Two folding blades of a drone's propeller turn on 6 mm steel pins, 24 mm either side of the rotor's axis. The part asked for holds the pins' lower ends and sits on the motor's flat top, the datum. There it finds four M3 threads on a 24 mm circle, at 45° to the line of the pins, and a central shaft head 13 mm across and 1.5 mm high. The blade roots are 8 mm thick, with ends rounded to 9.2 mm radius, and their middle is 9.5 mm up, with a 0.5 mm washer on each side. A cap holds the pins' upper ends; its underside is 14.2 mm up, and its two M3 screws are 11.5 mm either side of the axis. Each blade pulls outward with 2.0 kN, and peak torque is 3.5 N m. A blade flung too far round must meet a stop. Make 18,000 a year.

Each pin is held above and below its blade, so this part takes about half of the 2.0 kN. In a plate 5 mm thick the pin bears on 6 x 4.8 mm: 35 MPa, which is low for 6061-T6. The pins are pressed in.

The plate is 68 mm long and 20 mm wide, and swells to a 32 mm disc in the middle for the four motor screws. Their heads sink 3 mm deep, out of the way of the blades. A recess 13 mm across and 2 mm deep centres the part on the shaft head without touching its top.

A pillar of 28.8 x 10 mm rises to 14.2 mm. It carries the cap at the right height and takes its two screws. Its ends clear the blade roots by 0.4 mm, and its corners stop a blade about 95° past its open position.

Plate and pillar are milled from one bar in two set-ups, so no joint lies between them, and then anodised.

The model, in build123d:

```python
"""Hub. y through the two blade pivots."""

import math
from build123d import *

DRAFT = 0.6
M3_CLEAR = 3.4
BELL_TOP = 48
SHAFT_HEAD_D = 13
HUB_L, HUB_W, HUB_DISC, HUB_T, HUB_PCD = 68, 20, 32, 5, 24
BLADE_PIVOT = 24
PIN_D = 6
CAP_SCREW_Y = 11.5
ROOT_T = 8
SHIM_T = 0.5
ROOT_PLAY = 0.2
BLADE_Z = BELL_TOP + HUB_T + SHIM_T + ROOT_T / 2
CAP_Z = BLADE_Z + ROOT_T / 2 + SHIM_T + ROOT_PLAY


def lean(height, angle=DRAFT):
    """How far a drafted wall of this height leans in."""
    return abs(height) * math.tan(math.radians(angle))


def turned(point, angle):
    c, s = math.cos(math.radians(angle)), math.sin(math.radians(angle))
    return (point[0] * c - point[1] * s, point[0] * s + point[1] * c)


def spun(profile, on=Plane.XY):
    """A profile (radius, height) revolved about the normal of a plane."""
    return on * Solid.revolve(Face(Wire.make_polygon([(r, 0, h) for r, h in profile])), 360, Axis.Z)


def pin(d, z0, z1, at=(0, 0), widest=None, angle=DRAFT, on=Plane.XY):
    """A round boss or core pin; with widest, it is drafted from that height."""
    levels = [z0, z1] if widest is None else sorted({z0, min(max(widest, z0), z1), z1})
    radii = [(d / 2 - (0 if widest is None else lean(z - widest, angle)), z) for z in levels]
    return on * (Pos(*at) * spun([(0, z0), *radii, (0, z1)]))


def cut(*solids):
    add(list(solids), mode=Mode.SUBTRACT)


HUB_SCREWS = [turned((HUB_PCD / 2, 0), a) for a in (45, 135, 225, 315)]
PILLAR, PILLAR_CORNER, PILLAR_H = (28.8, 10), 1, CAP_Z - BELL_TOP - HUB_T      # its corners are the blades' stops
HUB_RECESS = 2
HUB_BLEND = 9
HUB_COUNTERBORE = 3

with BuildPart() as hub:
    with BuildSketch() as plan:
        SlotOverall(HUB_L, HUB_W, rotation=90)
        Circle(HUB_DISC / 2)
        fillet([v for v in plan.vertices() if abs(abs(v.X) - HUB_W / 2) < 0.01 and abs(v.Y) < HUB_DISC / 2], HUB_BLEND)
    extrude(amount=HUB_T)
    with BuildSketch(Plane.XY.offset(HUB_T)):
        RectangleRounded(*PILLAR, PILLAR_CORNER, rotation=90)
    extrude(amount=PILLAR_H)
    cut(pin(SHAFT_HEAD_D, 0, HUB_RECESS), *(pin(M3_CLEAR, 0, HUB_T, p) for p in HUB_SCREWS), *(pin(6, HUB_T - HUB_COUNTERBORE, HUB_T, p) for p in HUB_SCREWS))
    cut(*(pin(PIN_D, 0, 20, (0, s * BLADE_PIVOT)) for s in (1, -1)), *(pin(3, 0, 20, (0, s * CAP_SCREW_Y)) for s in (1, -1)))

result = hub.part
```
